- The middle piece of a cross member whose width can be set. A steel slide bar lies against its front face at each end and carries a track module.
- Datum: centre of the piece; y across the machine, z up.
- Slide bars: 25 mm high, slotted, each clamped by one M8 screw from the front at y = ±128.
- Parallel keys, 10 mm high, 8 mm deep and 32 mm long with square ends, keep the bars level. Each has an M3 screw in its middle. The keyways in the bars are 3.3 mm deep.
- The modules' socket tubes come in to y = ±172 and overlap the front face.
- On top: an equipment tray with M6 screws at y = ±86, and on one of the two cross members a connector panel at y = ±44.
- Bending from the rider: 51 N m.
- 400 a year, outdoors.

The rider's 51 N m has to pass from each slide bar into this piece. A clamping screw alone would let the bar pivot, so a key sits as far outboard as the end allows, centred at y = 155. That is 27 mm from the screw and gives 51 / 0.027 = 1.9 kN on the key. Its seat is 5 mm deep, so 3 mm stand out into the keyway, and the pressure there is 20 MPa.

The piece is 25 mm square 6061 bar, as high as the slide bars, sawn to 342 mm. That leaves 1 mm to the sockets at the narrowest setting. It is weakest at the tray's threads, with 51,000 / 2,116 = 24 MPa.

The key seats are milled with their rounded inner ends beyond the key, so that its square end beds fully. The M8 threads run right through. All four M6 threads are in both cross members, which makes them one part.

The part in CadQuery (millimetres):

```python
"""Centre bar."""

import cadquery as cq

LEFT, RIGHT = -1, 1
SIDES = (LEFT, RIGHT)
TAP_PITCH = {3: 0.5, 4: 0.7, 5: 0.8, 6: 1, 8: 1.25, 10: 1.5, 12: 1.75}
M6_THREAD = 16
BAR_H = 25
CENTRE_BAR_L = 342
WIDTH_SCREW_Y = 128
KEY_L = 32
KEY_W = 10
KEY_SEAT = 5
KEY_Y = (CENTRE_BAR_L - KEY_L) / 2
KEY_THREAD = 8
TRAY_SCREW_Y = 86
PANEL_SCREW_Y = 44


def drilled(d, depth):
    """Depth to the drill's shoulder for a blind thread of that depth."""
    return depth + 3 * TAP_PITCH[d]


def tapped(d, depth, mouths, way):
    """Blind tapped holes: the thread, and the tap drill's hole beyond it."""
    core = (d - TAP_PITCH[d]) / 2
    hole = (
        cq.Workplane("XZ")
        .polyline([(0, 0), (d / 2, 0), (d / 2, depth), (core, depth), (core, drilled(d, depth)), (0, drilled(d, depth) + 0.6 * core)])
        .close()
        .revolve(360, (0, 0), (0, 1))
        .val()
    )
    return cq.Workplane().newObject([hole.moved(cq.Location(cq.Plane(mouth, normal=way))) for mouth in mouths])


bar = (
    cq.Workplane("XY")
    .box(BAR_H, CENTRE_BAR_L, BAR_H)
    .copyWorkplane(cq.Workplane("YZ", origin=(-BAR_H / 2, 0, 0)))
    .pushPoints([(s * WIDTH_SCREW_Y, 0) for s in SIDES])
    .circle(8 / 2)
    .cutBlind(BAR_H)
    .pushPoints([(s * KEY_Y, 0) for s in SIDES])
    .slot2D(KEY_L + KEY_W, KEY_W)
    .cutBlind(KEY_SEAT)
    .cut(tapped(3, KEY_THREAD, [(KEY_SEAT - BAR_H / 2, s * KEY_Y, 0) for s in SIDES], (1, 0, 0)))
    .cut(tapped(6, M6_THREAD, [(0, s * y, BAR_H / 2) for s in SIDES for y in (TRAY_SCREW_Y, PANEL_SCREW_Y)], (0, 0, -1)))
)

result = bar
```
